A robotic finger's two outer joints turn on 2 mm hardened pins (m6), which are fixed in the outer cheeks. The hub between the cheeks is aluminium and needs a bearing at each side.

- Seat in the hub: 3 mm H7, with a 0.15 mm lead-in.
- Gap between hub and cheek: 0.45 mm on each side. The bearing must also take side thrust there.
- Depth from the hub's face: 3.7 mm at the middle joint, where a moving coupler lies beyond. At the end joint the wall is 1.95 mm, and the bearing may stand out inside it to carry a spring coil of 4.1 mm bore.
- Load on each: 120 N in a grip, 960 N in a rare knock.
- Slow swings of up to 90°, greased, indoors.
- One type for both joints: 1,600 a year.

The wall between pin and seat is only 0.5 mm, which rules out a ball bearing. A plain bush of phosphor bronze fits, and it stands the knock: 960 / (2 × 3.5) = 137 MPa for a moment, against 17 MPa in a grip.

The shank is 3.5 mm long, which uses the middle joint's depth and ends 0.2 mm short of the coupler's slot. At the end joint the surplus length becomes the spring's core.

A flange 4.2 mm across and 0.4 mm thick sits on the hub's face. It takes the side thrust and leaves 0.05 mm to the cheek, so no loose washers are needed.

The shank is turned to 3.02 mm for a press fit, with a 0.15 mm chamfer to start it. Pressing closes the bore by about 0.015 mm, so it is reamed to 2.04 mm beforehand and still runs free on the pin. At 1,600 a year it is a simple job for a bar-fed lathe.

The part in build123d (millimetres):

```python
"""Finger bush."""

from collections import namedtuple
from build123d import *

X = Vector(1, 0, 0)
Y = Vector(0, 1, 0)
PIN = 2
Bush = namedtuple("Bush", "pin seat length flange_d flange")
BUSH_PRESS, BUSH_RUN, BUSH_LEAD, BUSH_FLANGE = 0.02, 0.04, 0.15, 0.4
FINGER_BUSH = Bush(PIN, 3, 3.5, 4.2, BUSH_FLANGE)


def spot(frame, x=0, y=0, z=0):
    return (frame * Pos(x, y, z)).position


def way(frame, direction):
    return spot(frame, *direction) - frame.position


def disc(at, radius):
    with BuildSketch() as face:
        with Locations(at):
            Circle(radius)
    return face.sketch


SIDE = Plane.XY  # a side view: x, y, and z through it
PLAN = Plane(origin=(0, 0, 0), x_dir=X, z_dir=-Y)  # a plan: x, z, and y through it


def prism(view, sketch, span, mode=Mode.ADD, frame=Pos()):
    """Extrudes a sketch through a view, over the span of the third coordinate."""
    through = Y if view is PLAN else view.z_dir
    extrude(frame * Pos(through * min(span)) * view.location * sketch, amount=max(span) - min(span), dir=way(frame, through), mode=mode)


bush = FINGER_BUSH

with BuildPart() as part:
    prism(SIDE, disc((0, 0), (bush.seat + BUSH_PRESS) / 2), (-bush.length, 0))
    chamfer(part.edges().sort_by(Axis.Z)[0], BUSH_LEAD)
    prism(SIDE, disc((0, 0), bush.flange_d / 2), (0, bush.flange))
    Hole((bush.pin + BUSH_RUN) / 2)

result = part.part
```
